Inside a log grapple's head, the neck's bolts pull on a top plate that is too flexible to carry them alone. Design a stiffener, one for each end, that takes their pull into both side walls and stops the walls flexing at their fold.

Measure from the centre of the top plate's underside. Two M16 bolts come through at x = 92, y = ±44, with 30 mm washers; either may pull 8 kN. The walls' inner faces are 146 mm apart at the top, lean outward at 14° and turn upright, 228 apart, 164 mm down. A hydraulic cylinder must slide through along x at assembly: a 60 mm barrel and a 96 mm wide, 50 mm high eye, centred 176 down. Its valve is 32 mm wide and reaches up to 63 down, with fittings out to y = 36 from 88 down. 400 a year.

The pull has to go from the bolts to the walls and leave the middle open, so the rib is an arch: a foot between top plate and nuts, and two legs down the walls. I cut it from 4 mm S355 by laser and fold it once, by 70°.

The foot is clamped by the bolts themselves, so their pull enters the rib directly. The legs' outer edges follow the walls' lean and run on about 40 mm past the fold, which ties the upright part to the leaning part. They taper to 14 mm toes so that the stiffness fades out at the weld's end.

The arch has 50 mm corner radii and widens downward, and its crown clears the valve by 5 mm. At its shoulders each leg is about 36 mm wide: 8 kN / (36 × 4) = 56 MPa if one leg takes a whole bolt. The holes lie near the fold and are drilled after it.

The model, in CadQuery:

```python
"""Hood rib. Takes the flange bolts' pull straight into both head plates and keeps their fold from flexing. The foot's underside is z = 0"""

from math import asin, atan, atan2, cos, degrees, dist, radians, sin, tan
import cadquery as cq

HEAD_DEPTH, HEAD_T = 240, 6
FOLD_Z, LEAN, FOLD_R = 88, 14, 14
HEAD_TOP = 262
TOP_T = 8
TOP_WIDTH = 147
TOP_LAP = 0.5
RIB_T, RIB_FOOT_X, RIB_FOLD_X, RIB_BEND_R, RIB_ANGLE = 4, 68, 108, 8, 70  # the foot lies between the top plate and the bolts' nuts
RIB_LEG, RIB_TOE, RIB_EASE, RIB_KNEE_R = 210, 14, 12, 30  # the legs reach past the walls' fold
ARCH_WIDTH, ARCH_R, ARCH_CROWN = 120, 50, 52  # the cylinder goes in through it with its valve on
FLANGE_BOLTS_X = 184
FLANGE_BOLTS_Y = 88
FLANGE_HOLE_D = 17.5


def bearing(a, b):
    """The direction from a to b, in degrees."""
    return degrees(atan2(b[1] - a[1], b[0] - a[0]))


def straight(a, b):
    """Start and end of the straight that leaves arc a and meets arc b."""
    heading = radians(bearing(a, b)) + asin((a[2] - b[2]) / dist(a[:2], b[:2]))
    start, end = ((x + r * sin(heading), y - r * cos(heading)) for x, y, r in (a, b))
    return start, end


def outline(plane, arcs):
    """The closed outline on a plane of a row of arcs, taken counter-clockwise and joined by straights."""
    straights = [straight(a, b) for a, b in zip(arcs, arcs[1:] + arcs[:1])]
    shape = cq.Workplane(plane).moveTo(*straights[0][0])
    for (_, end), (onward, _) in zip(straights, straights[1:] + straights[:1]):
        shape = shape.lineTo(*end)
        if dist(end, onward) > 1e-6:
            shape = shape.tangentArcPoint(onward, relative=False)
    return shape.close()


TOP_UNDERSIDE = HEAD_TOP - TOP_T
RIB_WIDTH = TOP_WIDTH - 2 * TOP_LAP
RIB_LEG_TOP = TOP_UNDERSIDE - (RIB_BEND_R + RIB_T) * (1 - cos(radians(RIB_ANGLE)))
WALL_INSIDE, WALL_KNEE_Z = HEAD_DEPTH / 2 - HEAD_T, FOLD_Z + FOLD_R * tan(radians(LEAN / 2))
RIB_KNEE = (RIB_LEG_TOP - WALL_KNEE_Z) / sin(radians(RIB_ANGLE))  # along the leg, to where the walls turn upright
RIB_SPREAD = sin(radians(RIB_ANGLE)) * tan(radians(LEAN))  # the slope at which a leg's edge follows the hood
RIB_SIDE = [
    (0, RIB_WIDTH / 2, 0), (RIB_EASE, WALL_INSIDE - (RIB_KNEE - RIB_EASE) * RIB_SPREAD, 0),
    (RIB_KNEE + RIB_KNEE_R * tan(atan(RIB_SPREAD) / 2), WALL_INSIDE - RIB_KNEE_R, RIB_KNEE_R), (RIB_LEG, WALL_INSIDE, 0),
    (RIB_LEG, WALL_INSIDE - RIB_TOE, 0), (ARCH_CROWN + ARCH_R, ARCH_WIDTH / 2 - ARCH_R, -ARCH_R)]
RIB = [(x, -y, r) for x, y, r in RIB_SIDE] + RIB_SIDE[::-1]

along, out = cos(radians(RIB_ANGLE)), sin(radians(RIB_ANGLE))
legs = cq.Plane(
    origin=(RIB_FOLD_X + RIB_BEND_R * out, 0, RIB_BEND_R * (along - 1)),
    xDir=(along, 0, -out),
    normal=(out, 0, along),
)

foot = (
    cq.Workplane("XY", origin=(RIB_FOOT_X, 0, 0))
    .box(RIB_FOLD_X - RIB_FOOT_X, RIB_WIDTH, RIB_T, centered=(False, True, False))
    .faces(">Z")
    .workplane(origin=(FLANGE_BOLTS_X / 2, 0, 0))
    .pushPoints([(0, -FLANGE_BOLTS_Y / 2), (0, FLANGE_BOLTS_Y / 2)])
    .hole(FLANGE_HOLE_D)
)
bend = (
    cq.Workplane("YZ", origin=(RIB_FOLD_X, 0, 0))
    .moveTo(0, RIB_T / 2)
    .rect(RIB_WIDTH, RIB_T)
    .revolve(RIB_ANGLE, (0, -RIB_BEND_R), (1, -RIB_BEND_R))
)
rib = foot.union(bend).union(outline(legs, RIB).extrude(RIB_T))

result = rib
```
